A pouch cell in a toy quadcopter rattles unless something holds it down. It measures 20 x 32 x 7.5 mm and rests on the battery door. Between its upper face and the flat ceiling of the bay there is a gap of 1.0 mm.

Fill that gap so that the cell stays pressed on the door in flight and after a hard landing. The pouch is soft and may swell a little with age, so nothing hard or sharp may touch it, and it must be able to grow. Users change the cell after every flight, so whatever you add stays in the aircraft and doesn't stick to the cell. Stay within the cell's 20 x 32 mm outline. We build 100,000 aircraft a year.

Soft foam does the whole job. At 1.5 mm thick it is squeezed by 0.5 mm in the 1.0 mm gap, a third of its thickness. That keeps a steady push on the cell, and the foam can still give way if the pouch swells.

I make it 10 x 16 mm, half the cell's size each way. It presses on the middle of the pouch and stays clear of its seams and edges. A pad over the whole face would have four times the area, so it would push four times as hard on the door each time a user shuts it.

The pad is die-cut from foam strip with adhesive on one face. That face goes on the ceiling, and the dry one lies on the cell, which slides out freely. Corners of 1 mm radius are less likely to lift and peel than sharp ones.

The model, in OpenSCAD:

```openscad
// Cell pad.

$fn = 96;

PAD_SIZE = [10, 16, 1.5];
PAD_CORNER = 1;

module foam(size) {
    linear_extrude(size[2])
        offset(r = PAD_CORNER)
            square([size[0] - 2 * PAD_CORNER, size[1] - 2 * PAD_CORNER], center = true);
}

foam(PAD_SIZE);
```
